A lightning surge protector for indoor boards at up to 40 °C reports a worn-out branch by a red flag, and this clear piece closes the opening through which the flag is read; twelve per unit make 240,000 a year. Seen from the front and measured from the opening's centre on the flat seat behind the front wall, the opening is 5.5 mm wide and 6 mm high, two plastic studs 1.4 mm thick and 2 mm long stand 1 mm to the right, 4.6 mm above and below, and the wall's outer face lies 2.2 mm ahead, on a horizontal cylinder of 102.5 mm radius whose crown is 11 mm higher. The seat offers 8.8 x 14.1 mm, the flag slides past 1.6 mm behind it, and the piece must not stand proud in front or give way to a fingertip.

The piece has to be clear, stay flush in front and keep out of the flag's way behind. Flame-retardant polycarbonate is clear and tough enough for a fingertip, and 240,000 a year pay for a polished injection mould.

The pane is 5.3 x 5.8 mm, so it fills the opening with 0.1 mm to spare all round. Its front follows the cylinder 0.2 mm below the outer face. A flange of 8 x 13.6 mm overlaps the opening and takes the studs above and below it. At 1.1 mm thick it leaves the flag 0.5 mm.

The studs are melted over. Each hole widens from 1.6 to 2.6 mm and holds the stud's whole 3.1 mm³, so the head ends flush; a head standing 0.6 mm high would catch the flag. The holes sit 1 mm off centre, so the window fits one way up only. Upside down, its lower edge would stand 0.4 mm proud.

CAD program (FreeCAD, mm):

```python
"""Window."""

import FreeCAD as App
import Part
from FreeCAD import Vector

WIDTH = 35.9
NOSE_H = 45
NOSE = -57.5
CROWN = -60
NOSE_R = ((NOSE_H / 2) ** 2 + (NOSE - CROWN) ** 2) / (2 * (NOSE - CROWN))
PLAY = 0.2
FIT = 0.1
WINDOW_W = 5.5
WINDOW_H = 6
WINDOW_Z = -11
FLANGE_Y, FLANGE_W, FLANGE_H, FLANGE_T = -57.2, 8, 13.6, 1.1
STUD_D, STUD_HEAD_D, STUD_HEAD_H = 1.4, 2.6, 0.6  # heat stakes
STUDS = [(1, z) for z in (-4.6, 4.6)]  # off centre, so that a window fits one way up only


def under_crown(depth):
    """The cylinder that lies depth under the front wall's outer face; its y counts from 57.2 behind the seat, its z from the crown's height."""
    return Part.makeCylinder(NOSE_R - depth, 2 * WIDTH, Vector(-WIDTH, CROWN + NOSE_R, 0), Vector(1, 0, 0))


def stake_head():
    """The countersunk hole in a window's flange, which the melted stud fills."""
    hole = STUD_D / 2 + FIT
    neck = FLANGE_T - STUD_HEAD_H
    shank = Part.makeCylinder(hole, neck, Vector(0, 0, 0), Vector(0, 1, 0))
    sink = Part.makeCone(hole, STUD_HEAD_D / 2, STUD_HEAD_H, Vector(0, neck, 0), Vector(0, 1, 0))
    return shank.fuse(sink)


head = stake_head()
flange = Part.makeBox(FLANGE_W, FLANGE_T, FLANGE_H, Vector(-FLANGE_W / 2, 0, -FLANGE_H / 2))
w, h, t = WINDOW_W - PLAY, WINDOW_H - PLAY, FLANGE_Y - CROWN
pane = Part.makeBox(w, t, h, Vector(-w / 2, -t, -h / 2))
pane = pane.common(under_crown(PLAY).translated(Vector(0, -FLANGE_Y, -WINDOW_Z)))
window = flange.fuse(pane).removeSplitter()
window = window.cut([head.translated(Vector(x, 0, z)) for x, z in STUDS])

result = window
Part.show(result)
```
